A milling head is tilted up to 30 degrees by a hand crank while its clamps are slack, and must stay where it is left. Design the worm of that drive.

The wheel on the head has 60 hardened steel teeth, module 3, 20 degree flanks, pitch diameter 180, 24 wide, with a 4.5 degree right-hand helix and no throat. The worm's axis passes 109 mm from the wheel's axis, in the wheel's mid-plane. Measured along the worm from that crossing, an iron pocket ends at 42.1 mm each way; a 1 mm shim ring, 20 x 28, takes the thrust at each end. The pocket's back wall is 24 mm from the worm's axis. The worm goes in from the head's side, before the head.

A 19.96 mm shaft is pushed through from the side once the worm is in place, and has to turn it. The head's weight puts up to 500 N m on the wheel. Greased monthly; 150 a year.

The centre distance fixes the pitch diameter: 2 x 109 - 180 = 38 mm. One start at module 3 then climbs at 4.5 degrees, less than the friction angle of about 6, so the head cannot drive the crank.

500 N m on a 90 mm radius pushes the worm endways with 5.6 kN. Over the shim's 298 mm2 that is 19 N/mm2. Turning against it, with the shim's friction, takes about 26 N m.

The thread is 48 mm long, about five turns, while the teeth touch only within some 8 mm of the middle. Hubs of 30 mm diameter bring the worm to 82 mm, which leaves 0.2 mm of play between the shims. They lie just below the thread's 30.5 mm root, so the tool runs out freely.

A 6 mm cross hole, 33 mm from the middle, takes a pin from the open side. The pin sees 1.3 kN per shear plane, or 46 N/mm2.

The worm is turned from 16MnCr5. The thread is case-hardened, the pinned hub stays soft, and the bore is ground.

CAD program (CadQuery, mm):

```python
"""Swivel worm. One start, right hand, 4.5 degrees of lead: it locks itself, 60 turns to one of the head."""

import math
import cadquery as cq

WORM_MODULE = 3
WORM_D = 38
WORM_HALF = 41
WORM_PIN = 33

WORM_LEAD, WORM_THREAD = math.pi * WORM_MODULE, 24
WORM_ROOT, WORM_TIP, WORM_GAP = WORM_D / 2 - 1.25 * WORM_MODULE, WORM_D / 2 + WORM_MODULE, 2.1  # the gap's width at its root


def worm_blank(edge=0.5):
    """The bored shaft with its thread blank, both ends chamfered."""
    shaft, bore = 30 / 2, 20 / 2
    return (
        cq.Workplane("XZ")
        .polyline([
            (bore, -WORM_HALF),
            (shaft - edge, -WORM_HALF),
            (shaft, -WORM_HALF + edge),
            (shaft, -WORM_THREAD),
            (WORM_TIP, -WORM_THREAD),
            (WORM_TIP, WORM_THREAD),
            (shaft, WORM_THREAD),
            (shaft, WORM_HALF - edge),
            (shaft - edge, WORM_HALF),
            (bore, WORM_HALF),
        ])
        .close()
        .revolve(360, (0, 0), (0, 1))
    )


flare = (WORM_TIP + 1 - WORM_ROOT) * math.tan(math.radians(20))
helix = cq.Wire.makeHelix(WORM_LEAD, WORM_LEAD, WORM_D / 2)
one_turn = (
    cq.Workplane("XZ")
    .polyline([
        (WORM_ROOT, WORM_GAP / 2),
        (WORM_TIP + 1, WORM_GAP / 2 + flare),
        (WORM_TIP + 1, -WORM_GAP / 2 - flare),
        (WORM_ROOT, -WORM_GAP / 2),
    ])
    .close()
    .sweep(helix, isFrenet=True)
)

worm = worm_blank()
for k in range(-3, 4):
    worm = worm.cut(one_turn.translate((0, 0, (k - 0.25) * WORM_LEAD)))

pin_hole = cq.Workplane("YZ", origin=(0, 0, WORM_PIN)).circle(6 / 2).extrude(16, both=True)
worm = worm.cut(pin_hole)

result = worm
```
